Design the thermal element for one pole of a 16 A circuit breaker. It carries the pole's current and, on overload, must push a trip lever.

Datum: the flat inner face of a 6 mm wide copper supply strap, and the strap's lower end.

- Join it to the strap from 6 mm up. The strap's face is flat to 22 mm up.
- A steel arc runner, 8 x 1 mm, is welded over the same joint from 6 to 9.7 mm up, then slopes away from the strap.
- A flexible copper lead is welded on at 32 mm up.
- The lever's finger is 50.4 mm up, its near side 3.4 mm from the datum face, or up to 4.1 mm with play. It must move 0.6 mm away from the strap.
- Above 36.5 mm up, the case reaches to 2 mm from the datum face. Stay below 53.5 mm.
- Hold 18 A for an hour; trip within an hour at 23 A. A screw at the strap's foot trims this.
- The whole pole may lose 2 W at 16 A.
- -5 to +40 °C ambient; 2,000,000 a year.

Current and movement share one strip, 6 mm wide and 0.6 mm thick, stamped from bimetal and then stress-relieved. The side that expands more faces the strap, so heat bends the tip towards the finger.

The flat foot is 5.7 mm long, enough for the strap on one side and the runner on the other. Above it the strip steps 2.5 mm sideways. Without the step it would lie on the copper for another 10 mm or so, which would bypass much of the heated length, and higher up it would run into the case. The upper part passes 0.5 mm from the case and stops 0.3 mm short of the finger.

About 21 mm carries current between foot and lead: 0.5 µΩm × 21 mm / 3.6 mm² = 2.9 mΩ, or 0.75 W at 16 A. That fits the pole's 2 W.

The tip has to travel 0.3 + 0.6 = 0.9 mm. I estimate 3 mm of free bend at the trip point, because play and the strip's own flexing use up the rest. That is still to be tested.

CAD program (FreeCAD, mm):

```python
"""Bimetal. Y is up and X points away from the strap, whose flat face lies at x = -23 and lower end at y = 4."""

import math
import FreeCAD as App
import Part
from FreeCAD import Vector

STRAP_R = 1
BIMETAL = [(-22.7, 10), (-22.7, 16), (-20.2, 21), (-20.2, 56)]
BIMETAL_T = 0.6
BIMETAL_W = 6
line = BIMETAL
t = BIMETAL_T
width = BIMETAL_W
r = STRAP_R

# both sides of the strip, mitred at the two bends
(x0, y0), (x1, y1), (x2, y2), (x3, y3) = line
dy = t / 2 * math.tan(math.atan2(x2 - x1, y2 - y1) / 2)
left = [
    Vector(x0 - t / 2, y0, -width / 2),
    Vector(x1 - t / 2, y1 + dy, -width / 2),
    Vector(x2 - t / 2, y2 + dy, -width / 2),
    Vector(x3 - t / 2, y3, -width / 2),
]
right = [
    Vector(x0 + t / 2, y0, -width / 2),
    Vector(x1 + t / 2, y1 - dy, -width / 2),
    Vector(x2 + t / 2, y2 - dy, -width / 2),
    Vector(x3 + t / 2, y3, -width / 2),
]
outline = left + right[::-1]
bent = Part.Face(Part.makePolygon(outline + outline[:1])).extrude(Vector(0, 0, width))


def edges_at(shape, corners):
    """The edges across the width at the given outline corners."""
    mids = [p + Vector(0, 0, width / 2) for p in corners]
    return [e for e in shape.Edges
            if any(e.CenterOfMass.distanceToPoint(m) < 1e-3 for m in mids)]


# inside of the bends, then outside
bent = bent.makeFillet(r, edges_at(bent, [right[1], left[2]]))
bent = bent.makeFillet(r + t, edges_at(bent, [left[1], right[2]]))

result = bent
Part.show(result)
```
